On a small hand-wound stage, this nut turns the rotation of a stainless screw into carriage movement. It is also the travel stop at the knob end.

Interfaces, measured from the nut's knob-side face:
- Seat: a 12 H7 bore in the aluminium carriage, 18 mm deep, ending at a step to 10 mm. The nut's face is flush with the carriage.
- Screw: Tr8x2 right hand, 8 mm outside, root 5.5 mm. It is wound in from the knob side.
- Stop: the face lands on an acetal flange, flat out to 11.4 mm diameter. In that position the screw's collar, 9.5 mm across and 1 mm thick, lies inside the nut, and full thread begins only 4 mm in.

It drives 50 N both ways, and the stop takes up to 600 N. Axial play on the screw may be 0.2 mm at most. It gets light grease now and then. The yearly need is 1,500.

Brass C360 runs well on stainless steel with little grease and cuts cleanly. Seat and thread are turned in one chucking, so they share an axis.

The outside is 12.05 mm, a press fit, with a 0.8 mm lead-in at 20 degrees. The nut goes in until it meets the step. At the stop its own face takes the load, so the 600 N never pulls on the press fit.

A recess 10 mm wide and 4 mm deep swallows the collar and the screw's run-out. It ends in a 118 degree drill cone, so the thread starts about 5.2 mm in, beyond the 4 mm where full thread begins. More than five full turns remain. The rim left around the recess meets the flange on 23.5 mm², which is 26 N/mm² at 600 N.

The thread has a 6 mm core and 0.10 mm of axial play, half of what is allowed. The far mouth is chamfered out to 9 mm.

The part in build123d (millimetres):

```python
"""Drive nut. Pressed into the carriage from the knob side, down to the step. Its rim is the stop on the acetal flange."""

from math import ceil, radians, tan
from build123d import *

LEAD_IN, LEAD_IN_ANGLE = 0.8, 20  # leads the nut into its seat
LEAD_IN_DROP = LEAD_IN * tan(radians(LEAD_IN_ANGLE))
PITCH = 2
THREAD_ANGLE = 30
NUT_CORE_D, NUT_ROOT_D, NUT_ROOT_WIDTH = 6, 8.5, 0.6
NUT_SEAT, NUT_L = 12, 18
NUT_D = NUT_SEAT + 0.05  # press fit
NUT_MOUTH = 9
NUT_RECESS_DEPTH, NUT_RECESS_ANGLE = 4, 118  # it passes over collar and run-out at the end of the travel
SCREW_PASSAGE = 10


def thread_groove(root_d, root_width, way, cone_angle=0):
    """One turn of a trapezoidal groove that opens outward (1) or inward (-1)."""
    depth = 0.75 * PITCH
    root, rim = root_d / 2, root_d / 2 + way * depth
    narrow = root_width / 2
    wide = narrow + depth * tan(radians(THREAD_ANGLE / 2))
    with BuildPart() as groove:
        with BuildLine() as path:
            Helix(PITCH, PITCH, root, cone_angle=cone_angle)
        with BuildSketch(Plane.XZ):
            Polygon((root, -narrow), (rim, -wide), (rim, wide), (root, narrow), align=None)
        sweep(path=path.line, is_frenet=True)
    return groove.part


def turns(length):
    return [(0, 0, -n * PITCH) for n in range(ceil(length / PITCH) + 2)]


def sleeve(outside, bore, length):
    """A sleeve from z = 0 downward, with a lead-in at its lower end."""
    r, big_r = bore / 2, outside / 2
    with BuildPart() as part:
        with BuildSketch(Plane.XZ):
            Polygon((r, 0), (r, -length), (big_r - LEAD_IN_DROP, -length), (big_r, LEAD_IN - length), (big_r, 0), align=None)
        revolve(axis=Axis.Z)
    return part.part


blank, groove = sleeve(NUT_D, NUT_CORE_D, NUT_L), thread_groove(NUT_ROOT_D, NUT_ROOT_WIDTH, -1)
with BuildPart() as nut:
    add(blank)
    chamfer(nut.edges().group_by(Axis.Z)[0].sort_by(SortBy.RADIUS)[0], (NUT_MOUTH - NUT_CORE_D) / 2)
    with Locations((0, 0, -NUT_RECESS_DEPTH)):
        CounterSinkHole(NUT_CORE_D / 2, SCREW_PASSAGE / 2, NUT_L, NUT_RECESS_ANGLE)
    with Locations(turns(NUT_L)):
        add(groove, mode=Mode.SUBTRACT)

result = nut.part
```
